A rubber bellows guards a robot's shaft, and its lower end must stay still while the shaft turns up to 360° either way at 1,500°/s. This part links the two: it holds the outer ring of a 30 x 42 x 7 mm ball bearing whose underside is 3.5 mm above the bellows' end face, and grips the bellows' 1.5 mm thick end wall, which has a 49 mm hole, six 3.4 mm screw holes on 57 mm and 68 mm of room inside, against a 2 mm ring below, 63 mm across with a 44 mm bore. The squeezed folds push down with about 9 N, a 35 mm hub turns just above the bearing, and 600 are needed a year.

With only 9 N to carry, the housing is shaped by its fits. It is turned from 6061-T6, then drilled and tapped in a jig.

The bore is 41.98 mm, 0.02 mm under the bearing, so the outer ring stays put. A 2 mm lip with a 38 mm opening closes the top. It rests on the outer ring and passes the folds' push into it, and it clears the turning hub by 1.5 mm all round.

A 63 mm flange, 4.8 mm thick, fits inside the bellows and takes six M3 threads. Below it a 47.8 x 1.2 mm land passes through the rubber's hole and meets the ring. The ring therefore comes to rest when the 1.5 mm wall is squeezed to 1.2 mm, a fifth. The screws stand 4.6 mm outside the land, so forcing them would bend the ring and pinch the rubber further: they are turned only until the ring seats.

The model, in FreeCAD:

```python
"""Swivel housing."""

import math
import FreeCAD as App
import Part
from FreeCAD import Vector

LEAD_IN = 0.5


def ring(diameter, count, first=0, centre=(0, 0)):
    """Evenly spaced places on a bolt circle."""
    turns = [math.radians(first + 360 * k / count) for k in range(count)]
    return [(centre[0] + diameter / 2 * math.cos(t), centre[1] + diameter / 2 * math.sin(t)) for t in turns]


BELLOWS_BOTTOM = -244.5
BELLOWS_SCREWS = ring(57, 6)
CLAMP_RING = (63, 44)
CLAMP_LAND = (47.8, 1.2)                              # the ring is screwed down on this land, which squeezes the rubber by a fifth
SWIVEL_BEARING = (30, 42, 7)                          # 6806
HUB_Z = -244
HUB_PILOT = 3
HOUSING_D, HOUSING_FLANGE_H, HOUSING_LIP = 47, 4.8, (38, 2)   # the lip lies on the bearing and carries the squeezed bellows


def spun(points):
    """A body of revolution from its half section (radius, z)."""
    outline = Part.makePolygon([Vector(r, 0, z) for r, z in points + points[:1]])
    return Part.Face(outline).revolve(Vector(0, 0, 0), Vector(0, 0, 1), 360)


def steps(z, *lands, inside=False, edge=LEAD_IN):
    """A turned outline from z upward through lands (diameter, length), with a chamfer on each edge that stands out."""
    points, out = [], -1 if inside else 1
    for k, (d, length) in enumerate(lands):
        r, c = d / 2, min(edge, length / 4)
        starts = k == 0 or out * (d - lands[k - 1][0]) > 3 * c
        ends = k == len(lands) - 1 or out * (d - lands[k + 1][0]) > 3 * c
        points += [(r - out * c, z), (r, z + c)] if starts else [(r, z)]
        z += length
        points += [(r, z - c), (r - out * c, z)] if ends else [(r, z)]
    return points


HUB_SEAT_H = HUB_PILOT + SWIVEL_BEARING[2]
HOUSING_SEAT_H = HUB_Z + HUB_SEAT_H - BELLOWS_BOTTOM
HOUSING_OUTER = steps(0, CLAMP_LAND, (CLAMP_RING[0], HOUSING_FLANGE_H), (HOUSING_D, HOUSING_SEAT_H + HOUSING_LIP[1] - CLAMP_LAND[1] - HOUSING_FLANGE_H))
HOUSING_BORE = steps(0, (SWIVEL_BEARING[1] - 0.02, HOUSING_SEAT_H), HOUSING_LIP, inside=True)

housing = spun(HOUSING_OUTER + HOUSING_BORE[::-1])
for x, y in BELLOWS_SCREWS:
    housing = housing.cut(Part.makeCylinder(3 / 2, HOUSING_SEAT_H, Vector(x, y, 0)))

result = housing
Part.show(result)
```
